A 5 mm polyester rope stops a cabinet's rear door at 120°, and its fixed end needs an anchor inside the cabinet, 30 a year. The anchor hangs under a 40 mm square stainless tube with 5 mm corners and holds the rope 130 mm below the tube's underside, beneath its centreline; the taut rope pulls level, at 50° to the direction square across the tube. Someone pushing the open door with 200 N at its edge, 855 mm from the hinge, loads the rope at a lever of 228 mm, which makes 200 × 855 / 228 = 750 N.

With the pull 130 mm below the weld, this is a short cantilever, and its direction matters most. The plate stands edgewise to the rope. At the foot, 40 mm wide and 3.04 mm thick, 750 × 130 / 811 gives 120 MPa, which 304 carries. Turned flat to the pull, the same plate would see over 1,500 MPa and fold.

The foot can't be much longer. Set at 50° across the tube, 40 mm of plate covers 28 mm of the 30 mm flat between the tube's corners.

From the foot the plate tapers to about 19.5 mm at the eye, following the falling moment. The eye is 8 mm, so the 5 mm rope passes easily, with 5 mm of metal left below it.

The blank is laser cut, and then tumbled, because a sharp edge in the eye would saw through the rope. 304 welds directly to the stainless tube.

CAD program (OpenSCAD, mm):

```openscad
// Check hanger. Hangs under the top rail, edgewise to the rope's pull
// The origin is in the middle of the eye; x points up, and the tube's underside lies at x = reach

$fn = 96;

SKIN = 1.9;
SHEET_3 = 3.04;
HEIGHT = 1300;
BEND_R = 3;
CHECK_Z = 1125;
CHECK_EYE = 8;
TUBE = 40;
POST_END = SKIN + BEND_R;

base = 40;
reach = HEIGHT - POST_END - TUBE - CHECK_Z;
land = 4;                // straight edge at the wide end
nose = CHECK_EYE + 1;    // half width of the narrow end, and its distance from the eye
nose_r = 6;
eps = 0.01;

// The sides taper from the land to the nose
taper = atan((base / 2 - nose) / (reach - land + nose));
nose_y = nose + nose_r * tan(taper) - nose_r / cos(taper);

module outline() {
    hull() {
        translate([reach - land, -base / 2])
            square([land, base]);
        for (side = [-1, 1])
            translate([nose_r - nose, side * nose_y])
                circle(r = nose_r);
    }
}

difference() {
    linear_extrude(height = SHEET_3, center = true)
        outline();
    cylinder(d = CHECK_EYE, h = SHEET_3 + 2 * eps, center = true);
}
```
